Please design the piece that holds a robot's two upright circuit boards to its chassis. Measure from the controller's lower edge, on the centre line, along the boards.

The boards are 5.5 mm apart, joined by five standoffs 7.1 mm up, at 0, 11.43 and 21.59 mm either side. Each standoff is 5 mm in diameter and has a 7 mm flange against the rear board, which leaves 3 mm clear up to the controller. The boards must not come loose from your piece once they are screwed together.

Two side plates, inner faces 55 mm apart and 2.7 mm thick, have slots 3 x 10.3 mm centred 6.4 mm below the datum. A floor board lies 17.3 mm below it. Leave a way through for a plug-in module at the bottom, 25 mm wide and 5 mm high.

A thumb on the boards loads the two slots with 32 N in all, square to your piece. A USB plug pulls up with 25 N. Volume is 20,000 a year.

The 3 mm left between flange and controller suits a flat plate, so this is 2.7 mm acrylic, laser cut. Once the controller is screwed down the plate is captive and needs no fastener of its own.

The body is 55 mm wide. A crest 34 mm wide rises to 13 mm and closes round the three inner standoffs; the outer two sit in open seats. The holes are 5.3 mm and set 0.15 mm high, so the standoffs rest on their lower edges.

Tabs 10 mm long span 63 mm overall, through both side plates, and their corners are chamfered 0.8 mm to find the slots. The bottom stops at 17.2 mm, just clear of the floor board, with a gap 25.4 x 6 mm for the module.

The weakest line runs through the three holes, where 18.1 mm of the crest remains: 32 N x 13.65 mm / 22 mm³ = 20 MPa, well below what acrylic breaks at.

The part in CadQuery (millimetres):

```python
"""Front plate. Its top stands between the two boards. The standoffs pass through it, so that the five screws make it one with the stack."""

import cadquery as cq

PLATE_T, INNER_W, TAB_PROUD, SLOT_PLAY, CORNER_R = 2.7, 55, 1.3, 0.3, 2
TAB_LEAD_IN = 0.8
FRONT_BOTTOM, FRONT_TAB_V, FRONT_TAB = -17.2, -6.4, 10
CREST_W, CREST_TOP = 34, 13  # between the boards the front plate closes over the three inner standoffs
MODULE_GAP_W, MODULE_GAP_TOP, MODULE_GAP_R = 25.4, -11.2, 1.5
RING_U = (-21.59, -11.43, 0, 11.43, 21.59)
RING_V = 7.1
STANDOFF_D = 5
SIDE_X = INNER_W / 2
OUTER_X = SIDE_X + PLATE_T
TAB_SPAN = 2 * (OUTER_X + TAB_PROUD)

bottom = cq.Workplane("XY", origin=(0, FRONT_BOTTOM, 0))

crest = bottom.box(CREST_W, CREST_TOP - FRONT_BOTTOM, PLATE_T, centered=(True, False, False))
plate = (
    bottom.box(INNER_W, RING_V - FRONT_BOTTOM, PLATE_T, centered=(True, False, False))
    .union(crest)
    .edges("(|Z and >Y) or (|Z and <Y)")
    .fillet(CORNER_R)
)

tabs = (
    cq.Workplane("XY", origin=(0, FRONT_TAB_V, 0))
    .rect(TAB_SPAN, FRONT_TAB)
    .extrude(PLATE_T)
    .edges("|Z")
    .chamfer(TAB_LEAD_IN)
)

module_gap = (
    bottom.rect(MODULE_GAP_W, 2 * (MODULE_GAP_TOP - FRONT_BOTTOM))
    .extrude(PLATE_T)
    .edges("|Z")
    .fillet(MODULE_GAP_R)
)

gap_mouth = cq.selectors.BoxSelector(
    (-MODULE_GAP_W / 2 - 1, FRONT_BOTTOM - 1, -1),
    (MODULE_GAP_W / 2 + 1, FRONT_BOTTOM + 1, PLATE_T + 1),
)
plate = plate.union(tabs).cut(module_gap).edges("|Z").edges(gap_mouth).fillet(MODULE_GAP_R)

# three holes and two open seats for the standoffs
standoffs = (
    cq.Workplane("XY")
    .pushPoints([(u, RING_V + SLOT_PLAY / 2) for u in RING_U])
    .circle((STANDOFF_D + SLOT_PLAY) / 2)
    .extrude(PLATE_T)
)

result = plate.cut(standoffs)
```
